A benchtop centrifuge catches a burst rotor in a steel guard ring. This part is one of four, 90° apart, that stand the ring on the chassis.

Heights are from the top of the 2 mm chassis floor, radii from the rotor axis. The ring is 3 mm thick, has an outside radius of 109 mm and reaches from 104 to 188.5 mm. An M5 screw comes up through the floor at 129 mm radius, and its nut goes on from above. Keep to a strip 26 mm wide that ends at 145 mm radius. Beyond 134 mm a power supply, which stands at 45° to the strip, covers one corner of it and leaves only 3.5 mm of height there. Its face is 13 mm from the screw's axis.

The rotor holds 4.3 kJ at 1,571 rad/s, so its spin is 2 × 4,300 / 1,571 = 5.5 N m s. Assume that the ring takes this up in 0.05 s: 110 N m, or 250 N along the ring at each support. The air inside the case is dry. We need 12,000 a year.

The load runs along the ring, so the leg is a strip that stands flat against the ring with its 24 mm width in that direction. If only the ring keeps it upright, it sees 250 × 104 / (3 × 24² / 6) = 90 MPa at the ring's lower edge. Mild steel S235 yields at 235 MPa and welds easily to the ring.

It is laser cut from 3 mm sheet and bent once, to a 3 mm inside radius. The upright overlaps the ring by 45 mm, for a weld down both edges. The ring curves away only 0.7 mm there, which the weld bridges.

The foot turns outward. That puts the screw's axis 17 mm from the upright, so a socket fits over the nut. The foot ends at 138 mm radius and passes under the power supply with 0.5 mm to spare. Its hole is 5.5 mm. Zinc plating follows the welding, which would burn it off.

The part in CadQuery (millimetres):

```python
"""Guard leg. The top of the chassis floor is at z = 14; the rotor axis is the z axis."""

import cadquery as cq

SHEET = 2
PLATE = 3
FLOOR_Z = 12
FLOOR_TOP = FLOOR_Z + SHEET
GUARD_R = 106
GUARD_Z = 118
LEG_W = 24
LEG_BOLT_R = 129

out, foot = GUARD_R + PLATE, FLOOR_TOP
top, tip = GUARD_Z + 45, LEG_BOLT_R + 9

leg = (
    cq.Workplane("XZ")
    .polyline([
        (out, top),
        (out, foot),
        (tip, foot),
        (tip, foot + PLATE),
        (out + PLATE, foot + PLATE),
        (out + PLATE, top),
    ])
    .close()
    .extrude(LEG_W / 2, both=True)
)

# bent to an inside radius of one thickness
leg = (
    leg.edges("|Y")
    .edges(cq.selectors.NearestToPointSelector((out + PLATE, 0, foot + PLATE)))
    .fillet(PLATE)
)
leg = (
    leg.edges("|Y")
    .edges(cq.selectors.NearestToPointSelector((out, 0, foot)))
    .fillet(2 * PLATE)
)

bolt_hole = (
    cq.Workplane("XY", origin=(LEG_BOLT_R, 0, FLOOR_TOP))
    .circle(5.5 / 2)
    .extrude(PLATE, both=True)
)

result = leg.cut(bolt_hole)
```
